To push a small underwater vehicle with 17 N forward and 16 N in reverse at about 5,200 rpm, this propeller turns in a duct of 62.4 mm bore and mounts on the outside of its motor's rotor. With the rotor's back face as zero and the nose positive, the rotor is 28 mm across and reaches 23 mm; a 7.5 mm hub stands 3 mm out behind, and the shaft's 5 mm head 1 mm more; on an 8.5 mm radius the face has M2.5 threads at 0 and 180 degrees and 4 mm holes at 60, 120, 240 and 300 degrees, two of which must stay open for cooling water; a 28 mm fixed skirt begins at 23.8 mm and the 30 mm pod at 25.8 mm; and a fixed tail cone, 26.6 mm inside, begins at -2.4 mm. Torque peaks at 0.22 N m, the water may be salt and sandy, and 20,000 are made a year.

Twisted blades at 20,000 a year mean a mould, and PBT-GF30 is stiff and hardly swells. The hub is a cup over the rotor, 28.35 mm inside and 31.7 mm outside, so the blades add nothing to the length.

Three blades reach 61 mm, which leaves 0.7 mm to the duct. For 17 N through the swept ring the jet needs about 2.8 m/s; a 39 mm pitch at 5,200 rpm gives 3.4. The sections are symmetric, as reverse thrust is nearly as large as forward. They thin from about 2.4 mm at the hub to 1.3 mm at the tip.

Two pegs in the 4 mm holes take the torque, 0.22 / (2 × 0.0085) = 13 N each, so the two screws only hold the cup on, with 16 / 2 = 8 N each in reverse. The other two holes stay open through the 1.6 mm floor. The core forms the cup and the nose side of the blades, so the hub is relieved on that side of them for draft. A central sprue helps balance.

CAD program (FreeCAD, mm):

```python
"""Propeller. Z runs along its axis, nose positive; the rotor's back face, the brief's zero, lies at z = -12.8 (PLATE_BACK)."""

import math
import FreeCAD as App
import Part
from FreeCAD import Vector

LENGTH = 95.8
DRAFT = 0.6
FIT = 0.15  # play a side of the pegs in the rotor's holes, at their root; twice that at their tips
BUSH_FLANGE_T = 0.75
FLANGE_T = 4.5
FLANGE_FACE = 16.5
SHOULDER_L = 2.8
TUBE_OVER = 2.15
M25_HOLE = 2.9
LAMINATIONS = 43
LAMINATION_T = 0.35
STACK_L = LAMINATIONS * LAMINATION_T
STACK_FRONT = FLANGE_FACE - FLANGE_T - SHOULDER_L
STACK_REAR = STACK_FRONT - STACK_L
TUBE_END = STACK_REAR - TUBE_OVER
BELL_D = 28
END_PLAY = 0.15
WASHER_T = 0.5
PLATE_T = 3.4
PLATE_HUB_D = 7.5
PLATE_HUB_L = 3
PLATE_FACE = TUBE_END - BUSH_FLANGE_T - END_PLAY - WASHER_T
PLATE_BACK = PLATE_FACE - PLATE_T
PLATE_HOLES_AT, VENT_D = 8.5, 4
PROP_SCREW_ANGLES, PEG_ANGLES, VENT_ANGLES = (0, 180), (60, 240), (120, 300)
SHAFT_HEAD_H = 1
PROP_D, PROP_PITCH, BLADES, BLADE_Z, BLADE_EDGE_R = 61, 39, 3, 4, 0.4
BLADE_SECTIONS = [(11, 16, 3), (16, 18.5, 2.4), (21, 21, 1.9), (26, 23, 1.5), (31, 22, 1.3)]  # radius, chord, thickness
HUB_D, HUB_DRAFT, HUB_FLOOR_T, HUB_RIM = 31.7, 1, 1.6, 12.2
HUB_BACK = PLATE_BACK - HUB_FLOOR_T
CUP_D = BELL_D + 0.35  # over the coated ring
DOME_D, DOME_BORE, DOME_DEPTH = 11, PLATE_HUB_D + 0.5, PLATE_HUB_L + SHAFT_HEAD_H + 0.4  # over the plate's hub and the shaft's head
DOME_END = HUB_BACK - DOME_DEPTH
HUB_RELIEF_D = 30.7  # at the rim, under the blades, where the draft runs the other way
AXIS = Vector(0, 0, 1)


def lean(height, angle=DRAFT):
    """How far a drafted wall leans over its height."""
    return height * math.tan(math.radians(angle))


def polar(radius, angle, z):
    return Vector(radius * math.cos(math.radians(angle)), radius * math.sin(math.radians(angle)), z)


def blade_point(radius, x, y):
    """A point in the plane of a blade's section; its x runs along the chord, at the pitch angle."""
    pitch = math.atan2(PROP_PITCH, 2 * math.pi * radius)
    return Vector(
        radius,
        x * math.cos(pitch) - y * math.sin(pitch),
        BLADE_Z + x * math.sin(pitch) + y * math.cos(pitch),
    )


def around(shape):
    """The shape once for each blade."""
    return [shape.rotated(Vector(0, 0, 0), AXIS, i * 360 / BLADES) for i in range(BLADES)]


def round_bottom(shape, radius):
    """Fillet the lowest circular edge."""
    circles = [e for e in shape.Edges if isinstance(e.Curve, Part.Circle)]
    return shape.makeFillet(radius, [min(circles, key=lambda e: e.CenterOfMass.z)])


def make_blade():
    sections = []
    for radius, chord, thickness in BLADE_SECTIONS:
        flank, r = chord / 2 - BLADE_EDGE_R, BLADE_EDGE_R
        edges = []
        for way in (1, -1):
            for points in (
                ((-way * flank, way * r), (0, way * thickness / 2), (way * flank, way * r)),
                ((way * flank, way * r), (way * (flank + 0.8 * r), 0), (way * flank, -way * r)),
            ):
                edges.append(Part.Arc(*[blade_point(radius, x, y) for x, y in points]).toShape())
        sections.append(Part.Wire(edges))
    blade = Part.makeLoft(sections, True, False, False, 8)
    # the cylinder's seam is turned away from the blade's tip
    disc = Part.makeCylinder(PROP_D / 2, LENGTH, Vector(0, 0, -LENGTH / 2)).rotated(Vector(0, 0, 0), AXIS, 180)
    return blade.common(disc)


def make_blade_lee():
    """The room between a blade's chords and the nose."""
    sections = []
    for radius, chord, _ in BLADE_SECTIONS:
        ends = [blade_point(radius, way * (chord / 2 + 0.6), 0) for way in (-1, 1)]
        tops = [Vector(radius, p.y + math.copysign(lean(HUB_RIM + 1 - p.z, 3), p.y), HUB_RIM + 1) for p in ends]
        sections.append(Part.makePolygon([ends[0], ends[1], tops[1], tops[0], ends[0]]))
    return Part.makeLoft(sections, True, False, False, 8)


def make_propeller():
    blade, lee, length, cup = make_blade(), make_blade_lee(), HUB_RIM - HUB_BACK, CUP_D / 2
    back, floor = Vector(0, 0, HUB_BACK), Vector(0, 0, PLATE_BACK)

    # the core's seam is turned away from the blade
    core = Part.makeCone(HUB_RELIEF_D / 2 + lean(length, HUB_DRAFT), HUB_RELIEF_D / 2 - lean(2, HUB_DRAFT), length + 2, back)
    relief = lee.cut(core.rotated(Vector(0, 0, 0), AXIS, 180))

    hub = Part.makeCone(HUB_D / 2 - lean(length, HUB_DRAFT), HUB_D / 2, length, back)
    hub = round_bottom(hub, 0.8)
    dome = Part.makeCone(DOME_D / 2 - lean(DOME_DEPTH, HUB_DRAFT), DOME_D / 2, DOME_DEPTH, Vector(0, 0, DOME_END))
    dome = round_bottom(dome, 0.8)
    propeller = hub.fuse(dome)
    for shape in around(relief):
        propeller = propeller.cut(shape)
    propeller = propeller.fuse(around(blade))

    bore = Part.makeCone(DOME_BORE / 2 - lean(DOME_DEPTH, HUB_DRAFT), DOME_BORE / 2, DOME_DEPTH, Vector(0, 0, PLATE_BACK - DOME_DEPTH))
    propeller = propeller.cut(bore)
    propeller = propeller.cut(Part.makeCone(cup, cup + lean(HUB_RIM - PLATE_BACK), HUB_RIM - PLATE_BACK, floor))
    pegs = [Part.makeCone(VENT_D / 2 - FIT, VENT_D / 2 - 2 * FIT, 2, polar(PLATE_HOLES_AT, a, PLATE_BACK)) for a in PEG_ANGLES]
    propeller = propeller.fuse(pegs)
    for angles, d in ((PROP_SCREW_ANGLES, M25_HOLE), (VENT_ANGLES, VENT_D)):
        for a in angles:
            propeller = propeller.cut(Part.makeCylinder(d / 2, HUB_FLOOR_T, polar(PLATE_HOLES_AT, a, HUB_BACK)))
    return propeller.removeSplitter()


result = make_propeller()
Part.show(result)
```
